Please design the tray that forms the middle and the top level of a rolling tool cart. One pressing serves both levels, so we need 40,000 a year.

It sits inside four corner angles, 1.5 mm thick with 40 mm faces, whose outsides measure 1,000 x 470 mm. M6 bolts hold it to them. Their axes are 20 mm from the outer corner: on the long sides 10 and 40 mm above the tray's underside, on the ends 25 mm above it. Nuts go inside; they are 14.2 mm across the flange.

Perforated end boards also bolt to the floor with M6, at 478 mm either way from the centre along the cart and 130 mm either way across it. Under the top tray only, two carriers for a drawer's slides and the tie between them are spot welded to the floor.

The load is 490 N, spread. Tools must not roll off, and bare hands reach over the edge all day in a damp garage. We have no deep-drawing press.

Without deep drawing, the tray is a folded pan with open corners: 1 mm S235, pierced and blanked in a die, folded on the brake and powder coated. Trays for the top level are coated only after the carriers and tie are welded on, as spot welds need bare steel. Its outside is 997 x 467 mm, which just fills the space inside the angles.

The walls are the beams. If the long ones take everything, each sees 245 N x 960 mm / 8 = 29 Nm. A plain strip 52 mm high and 1 mm thick has 451 mm³ of section, so 65 MPa against 235. The rim is hemmed inward, which stiffens it and hides the cut edge.

The hem stops 42 mm from the outer corner, because its flap would foul the nut of the upper side bolt. From there the wall runs on as a bare ear, 48 mm high. The lower nut's flange stays 1.9 mm above the floor. All bolt holes are 7 mm, to take up folding scatter and powder.

The part in CadQuery (millimetres):

```python
"""Tray."""

import cadquery as cq

LENGTH = 1000
DEPTH = 470
TRAY_T = 1
LEG_T = 1.5
BEND_R, CORNER_R = 1, 1  # inside radius in thin sheet; least radius on a blank's outline
INSET, HEM = 4, 6  # from a pan's outside to its corner relief; flat of a hem
BOLT_HOLE = 7
TRAY_H, EAR_H = 52, 48  # the ears are the bare ends of the walls, inside the legs
LEG_FACE = 40
SIDE_BOLT_Z, END_BOLT_Z, BOLT_IN = (10, 40), 25, LEG_FACE / 2  # above a tray's underside; from the corner
HEM_STOP = LEG_FACE + 2  # from the corner to the end of a hem
TRAY_L, TRAY_W = LENGTH - 2 * LEG_T, DEPTH - 2 * LEG_T
BOLT_X, BOLT_Y = LENGTH / 2 - BOLT_IN, DEPTH / 2 - BOLT_IN
PEG_X = LENGTH / 2 - 7
PEG_BOLT_IN = 15
PEG_BOLT_SPAN = 260
SIDES = (-1, 1)
CORNERS = [(sx, sy) for sy in SIDES for sx in SIDES]
PEG_BOLTS = [(sx * (PEG_X - PEG_BOLT_IN), sy * PEG_BOLT_SPAN / 2) for sx, sy in CORNERS]


def wall_section(plane, outside, height, t, hem=False):
    """Section of a pan's wall, from the floor's edge up."""
    r = BEND_R + t
    section = (
        cq.Workplane(plane)
        .moveTo(outside - INSET, 0)
        .lineTo(outside - r, 0)
        .tangentArcPoint((outside, r), relative=False)
    )
    if hem:
        bend_z = height - r
        section = (
            section.lineTo(outside, bend_z)
            .tangentArcPoint((outside - 2 * r, bend_z), relative=False)
            .lineTo(outside - 2 * r, bend_z - HEM)
            .lineTo(outside - 2 * r + t, bend_z - HEM)
            .lineTo(outside - 2 * r + t, bend_z)
            .tangentArcPoint((outside - t, bend_z), relative=False)
        )
    else:
        section = section.lineTo(outside, height).lineTo(outside - t, height)
    return (
        section.lineTo(outside - t, r)
        .tangentArcPoint((outside - r, t), relative=False)
        .lineTo(outside - INSET, t)
        .close()
    )


def blank_corners(piece, t):
    """The corners of a sheet piece's outline: the straight edges that cross its thickness."""
    return piece.edges("%LINE").filter(lambda edge: abs(edge.Length() - t) < 1e-4)


tray = cq.Workplane("XY").box(
    TRAY_L - 2 * INSET, TRAY_W - 2 * INSET, TRAY_T, centered=(True, True, False)
)
for plane, across, along in (("YZ", TRAY_W, TRAY_L), ("XZ", TRAY_L, TRAY_W)):
    ear = wall_section(plane, across / 2, EAR_H, TRAY_T).extrude(along / 2 - INSET, both=True)
    hemmed = wall_section(plane, across / 2, TRAY_H, TRAY_T, hem=True).extrude(
        along / 2 + LEG_T - HEM_STOP, both=True
    )
    for wall in (ear, hemmed):
        tray = tray.union(wall).union(wall.rotate((0, 0, 0), (0, 0, 1), 180))

tray = blank_corners(tray, TRAY_T).fillet(CORNER_R)

side_bolts = (
    cq.Workplane("XZ")
    .pushPoints([(sx * BOLT_X, z) for sx in SIDES for z in SIDE_BOLT_Z])
    .circle(BOLT_HOLE / 2)
    .extrude(DEPTH, both=True)
)
end_bolts = (
    cq.Workplane("YZ")
    .pushPoints([(sy * BOLT_Y, END_BOLT_Z) for sy in SIDES])
    .circle(BOLT_HOLE / 2)
    .extrude(LENGTH, both=True)
)
floor_holes = (
    cq.Workplane("XY")
    .pushPoints(PEG_BOLTS)
    .circle(BOLT_HOLE / 2)
    .extrude(2 * TRAY_T, both=True)
)

result = tray.cut(side_bolts).cut(end_bolts).cut(floor_holes)
```
